Inside a busbar casing, a tap-off's earth blade, 13.5 mm wide and 3 mm thick, must find a contact surface on the aluminium earth bar. The bar's underside is 59.5 mm above the casing's middle and its edge 42 mm from the midline; the blade comes in horizontally through a slot spanning 53.5 to 57.5 mm in height, past a side sheet whose inner face is 50.5 mm from the midline, and the casing's upper floor is at 62.5 mm. Warming shifts the bar lengthwise by up to 1.5 mm at an outlet, tap-offs are plugged in and out over the years, and production takes 80,000 pieces annually.

The bar is aluminium and sits 2 mm above the top of the slot, so the contact has to be a better surface and a lower one. A silvered copper pad 2.5 mm thick, welded under the bar, puts its face at 57 mm. That is level with the top of a 3 mm blade centred in the slot. A 2 mm pad would only reach the slot's upper edge and could miss the blade.

The flat part lies under the last 20 mm of the bar. Just outside the bar's edge the pad bends up at 19 degrees, so its leading edge is at 58.8 mm, above anything the slot lets through, and the blade slides under instead of butting. The end stays 2 mm short of the side sheet.

The pad is 24 mm wide, which leaves 5 mm each side of the blade for the bar's 1.5 mm of movement. One bend in flat strip suits a progressive die. The pad doesn't spring, so contact pressure must come from the tap-off's blade; that needs a test.

The part in build123d (millimetres):

```python
"""Earth pad. y counts from the casing's midline toward the slot; z = 0 is the bar's underside, 59.5 mm above the casing's middle."""

from build123d import *

PAD_L = 24
EARTH_PAD_T = 2.5
EARTH_PAD_FOLD = ([(22, -EARTH_PAD_T / 2), (43, -EARTH_PAD_T / 2), (48, 0.5)], [EARTH_PAD_T], EARTH_PAD_T)


def folded(fold, length):
    """Adds a folded strip along x, centred on x = 0."""
    points, radii, t = fold
    with BuildSketch(Plane.YZ) as section:
        with BuildLine():
            FilletPolyline(points, radius=[r + t / 2 for r in radii])
        trace(line_width=t)
    extrude(section.sketch, length / 2, both=True)


with BuildPart() as pad:
    folded(EARTH_PAD_FOLD, PAD_L)

result = pad.part
```
